Beside a chip conveyor's outlet hangs a rubber flap, 2 mm thick and 200 mm long, that the chip bin pushes aside whenever it is moved. This part holds the flap's upper edge evenly against the casing.

- The casing offers a steel lip, 3 mm thick, 200 mm long and 16 mm high. The flap lies on its outer face and hangs down past its lower edge.
- Three M5 screws pass through lip and flap, 12, 100 and 188 mm from the lip's end and 8 mm above its lower edge. Their heads are 9.5 mm across and bear on this part.
- The rubber must not gape between the screws or tear out at their holes.
- It should bend at the same line whichever way it is pushed.
- Hands come near when the flap is changed.
- Surroundings: emulsion and steel chips.
- 400 a year.

Screw heads alone would grip the rubber at three spots 88 mm apart, and it would curl away between them. A stiff strip turns the three spots into one clamped band.

It has the lip's own outline, 200 x 16 mm. Its lower edge is therefore level with the lip's, and the flap bends at the same line inward and outward. The three 5.5 mm holes match the screws and lie at half height, so that the pressure is shared above and below them.

S235 sheet of 2 mm is enough, since the strip only passes on the screws' pressure and bears no other load than the flap's bending. It is laser-cut in one step, tumbled to take off the burr, and painted against the emulsion. The corners are rounded to 2 mm for the hands that change the flap. It is symmetrical end to end, so it can't be fitted the wrong way round.

The model, in FreeCAD:

```python
"""Skirt strip. Origin: middle of its thickness, at the casing's discharge end and underside.
The lip's end lies at y = 22, and its lower edge at z = -16."""

import FreeCAD as App
import Part
from FreeCAD import Vector

CLEAR = {4: 4.5, 5: 5.5, 6: 6.6, 8: 9, 10: 11, 12: 13.5}  # clearance holes
THIN = 2
SKIRT_Y = (22, 222)
SKIRT_LIP = 16
SKIRT_SCREW_YS = (34, 122, 210)
SKIRT_SCREWS = [(y, -SKIRT_LIP / 2) for y in SKIRT_SCREW_YS]

part = Part.makeBox(
    THIN, SKIRT_Y[1] - SKIRT_Y[0], SKIRT_LIP, Vector(-THIN / 2, SKIRT_Y[0], -SKIRT_LIP)
)
corners = [e for e in part.Edges if e.BoundBox.XLength > THIN / 2]
part = part.makeFillet(2, corners)

holes = [
    Part.makeCylinder(CLEAR[5] / 2, THIN + 2, Vector(-THIN / 2 - 1, y, z), Vector(1, 0, 0))
    for y, z in SKIRT_SCREWS
]
part = part.cut(holes)

result = part
Part.show(result)
```
